A hydraulic motor drives a mower's rotor through a loose spline and must sit on the rotor's axis. Design the piece that centres it.

Datum is the bearing housing's face, z outward. Against that face lies an 8 mm rolled steel plate with an 88.6 mm hole; its thickness varies a little. The motor's flange must seat on the plate's outer face in every case. Its spigot is 82.50 mm across and 6.35 mm long. The housing's bore is 61.98 mm. In it sits a bearing 62 mm outside, its face at z -8, and your piece should keep the outer ring from creeping out. A spinning clip of 35.6 mm diameter on the shaft must run free.

Grease comes out of the bore's wall at z -5.5 and has to reach the bearing. 40 a year.

One turned ring can locate on the housing's bore and carry the motor's spigot, so the side plate's rough hole plays no part in centring. I turn it from S355 tube and zinc-plate it, with the fits masked.

A short pilot of 61.93 mm, 3.5 mm long, enters the housing's bore. Outside, the ring is 88 mm across and has an 82.55 mm recess, 6.35 mm deep, for the spigot. It ends at z 7.4, 0.6 mm short of the plate's nominal outer face, so the motor's flange seats on any plate of 7.4 mm or more. EN 10029 class A lets an 8 mm plate be 0.5 mm thin; on such a plate, a ring that ended only 0.4 mm short would hold the flange 0.1 mm off. The recess's floor lies at z 1.05, and at 7.5 mm the spigot reaches down to z 1.15, so it clears the floor by 0.1 mm. The price is some play: on an 8 mm plate, the bearing could push the ring out by 0.6 mm before the motor stops it.

Inward, a thin nose, 58 mm outside and 54 mm inside, runs down to the bearing at z -8 and backs its outer ring. The clip turns freely inside it. Round the nose is a 2 mm gap to the bore, which fills with grease from the housing. Two 2.5 mm cross holes at z -5.5 lead it through to the bearing.

CAD program (CadQuery, mm):

```python
"""Motor ring."""

import cadquery as cq

THIN_PLATE = 8
PIN_PLAY = 0.05
N7 = -0.02
SAE_A_SPIGOT = 82.55
BEARING_Z = 8
ROTOR_BEARING = (30, 62, 20)
GREASE_Z = 5.5
MOTOR_SPIGOT_L = 6.35
MOTOR_RING_D = 88
HOUSING_BORE = ROTOR_BEARING[1] + N7


def turned(profile):
    """A round piece, its profile of points (diameter, z) revolved about z."""
    return (
        cq.Workplane("XZ")
        .polyline([(d / 2, z) for d, z in profile])
        .close()
        .revolve(360, (0, 0, 0), (0, 1, 0))
    )


RING_NOSE, RING_PILOT, RING_SHORT = (54, 58), 3.5, 0.6  # the ring ends so far short of the plate's nominal outer face; the motor seats on a plate that is thinner by no more than this
RING_TOP = THIN_PLATE - RING_SHORT
MOTOR_RING = [(RING_NOSE[0], -BEARING_Z), (RING_NOSE[1], -BEARING_Z), (RING_NOSE[1], -RING_PILOT), (HOUSING_BORE - PIN_PLAY, -RING_PILOT), (HOUSING_BORE - PIN_PLAY, 0), (MOTOR_RING_D, 0),
              (MOTOR_RING_D, RING_TOP), (SAE_A_SPIGOT, RING_TOP), (SAE_A_SPIGOT, RING_TOP - MOTOR_SPIGOT_L), (RING_NOSE[0], RING_TOP - MOTOR_SPIGOT_L)]

ring = turned(MOTOR_RING)
ring = ring.faces(">Z").edges().chamfer(0.5)
ring = (
    ring.edges("%CIRCLE")
    .filter(lambda e: abs(e.Center().z + RING_PILOT) < 0.01 and e.radius() > RING_NOSE[1] / 2 + 0.5)
    .chamfer(0.5)
)

# the grease comes round the nose and in through these
grease_holes = (
    cq.Workplane("YZ", origin=(0, 0, -GREASE_Z))
    .circle(2.5 / 2)
    .extrude(MOTOR_RING_D / 2, both=True)
)

result = ring.cut(grease_holes)
```
